Two of these conductors work in parallel inside a sand-packed ceramic tube of 8 mm bore; each carries 15 A for years, then melts in a short circuit and interrupts 500 V AC or DC. Each runs between two copper floors whose outer faces are 49.2 mm apart, against seats 3.2 mm wide, straight over the middle 2.8 mm, and 2.0 mm from the tube's axis, with edges rounded to 0.1 mm; outside each seat there is flat floor up to about 4.6 mm from the axis to join to. It must melt at no more than 18 A²s, keep the arc voltage below 1,200 V, stay 1 mm clear of the bore and of its twin across the axis, and absorb 0.09 mm of growth at every load cycle. The yearly need is 400,000.

Fine silver keeps its section through years of heat, where copper would oxidise and thin.

- **Necks, 0.3 x 0.05 mm:** 65,000 x 0.015² = 14.6 A²s, inside the 18 allowed.
- **Five in series, 7 mm apart:** at about 200 V an arc they make 1,000 V, above the supply's 707 V peak and below 1,200 V.
- **Strip width, 2.8 mm:** this is nine times the neck, so it draws heat away. It fits the straight 2.8 mm of the seat and leaves 1.56 mm to the bore.
- **Four 90° vees, 1 mm deep:** they lie midway between necks and flex as the strip grows, so the necks aren't worked. They point toward the axis and leave 2 mm to the twin strip.
- **Tabs, 2.4 mm:** folded outward over the seats, each gives about 6 mm² of lap for welding.

The strip is stamped crosswise from coil. Each round-ended slot notches two neighbours, and all bends have an inside radius of two thicknesses.

CAD program (build123d, mm):

```python
"""Element. Half-hard silver strip, with both tabs folded up.

It is drawn as fitted: the second tab is folded only once the strip is through the tube.
The strip runs along x with the middle plane of its necks on z = 0; the tube's axis is at z = -1.975.
"""

from build123d import *

LENGTH = 50.8
CAP_T = 0.4
INNER_T = 0.4
RECESS_H = 0.4  # depth of each copper floor below the rim round it; takes the tab and a 0.3 mm mica disc over it
STRIP_W = 2.8
STRIP_T = 0.05
NECK_W = 0.3
NECKS = 5  # arcs in series, for 500 V
NECK_PITCH = 7
NOTCH_W = 1.5
VEE_H = 1  # a 90 degree vee between the necks takes up the strip's growth when hot
TAB_L = 2.4  # a lap of two weld nuggets
FOLD_R = 0.1
TUBE_L = LENGTH - 2 * (CAP_T + RECESS_H + INNER_T)
SPAN = TUBE_L + 2 * INNER_T  # over the floors of the recesses, between the tabs
TAB_X = (SPAN + STRIP_T) / 2
VEE_CORNERS = [((vee - NECKS / 2) * NECK_PITCH + x, z)
               for vee in range(1, NECKS) for x, z in ((-VEE_H, 0), (0, -VEE_H), (VEE_H, 0))]
corners = [(-TAB_X, TAB_L), (-TAB_X, 0), *VEE_CORNERS, (TAB_X, 0), (TAB_X, TAB_L)]

with BuildPart() as strip:
    with BuildSketch(Plane.XZ):
        with BuildLine():
            FilletPolyline(*corners, radius=FOLD_R + STRIP_T / 2)
        trace(line_width=STRIP_T)
    extrude(amount=STRIP_W / 2, both=True)
    with BuildSketch():
        with GridLocations(NECK_PITCH, STRIP_W, NECKS, 2):
            SlotOverall(STRIP_W - NECK_W, NOTCH_W, rotation=90)
    extrude(amount=STRIP_T, both=True, mode=Mode.SUBTRACT)

result = strip.part
```
